A foam pad in front of each knee stops a standing wheelchair's user from sliding forward, with up to 500 N. The pad can't be fixed directly to the steel shield behind it, so something has to carry it, and that is your part.

Datum: the shield's centre line at its lowest row of slots. The slots are for M6, and run from 13 to 60 mm out on each side, measured to the centres of their round ends; further rows lie 50 and 100 mm higher. The shield reaches from 66 mm below the datum to 118 mm above it. A mechanic sets the pad sideways by 10 mm or so each way, working from the shield's far side only. The pad's flat back is 148 mm wide and runs from 100 mm below to 150 mm above the datum. No hard edge may meet a knee. Outdoor use, 300 a year.

Foam can't hold a thread, so a steel plate is glued behind it and carries four M6 studs. These point through the shield's slots, where the nuts are reached from the far side.

The studs' holes are 24 either side of the centre line, on the two lower rows. There they can shift 11 each way before a slot ends. They are drilled to 6, so that flush studs press in and leave the front flat for the glue.

The plate is 132 x 180, with 8 mm corners. That spreads 500 N to about 21 kPa on the foam, yet the pad overhangs it by 8 at each side and far more above and below, so a knee never finds the edge. 3 mm S235 holds the pressed studs and stays flat against the shield. It is laser-cut and powder coated.

The model, in FreeCAD:

```python
"""Knee backer. y = 0 is the shield's centre line and z = 544 its lowest row of slots; z is up, and the plate lies against the shield at x = 0."""

import FreeCAD as App
import Part
from FreeCAD import Vector

SIDES = (-1, 1)  # right, left
SHIELD_Z = (478, 662)
STUD_Y, STUD_Z, BACKER_T = 24, (544, 594, 644), 3


def holes(d, *spots):
    return [Part.makeCylinder(d / 2, BACKER_T + 2, Vector(-BACKER_T - 1, y, z), Vector(1, 0, 0))
            for y, z in spots]


def stud_spots():
    return [(s * STUD_Y, z) for s in SIDES for z in STUD_Z[:2]]


plate = Part.makeBox(BACKER_T, 132, 180, Vector(-BACKER_T, -132 / 2, sum(SHIELD_Z) / 2 - 180 / 2))
corners = [e for e in plate.Edges if abs(e.BoundBox.XLength - BACKER_T) < 0.01]
plate = plate.makeFillet(8, corners)

result = plate.cut(holes(6, *stud_spots()))
Part.show(result)
```
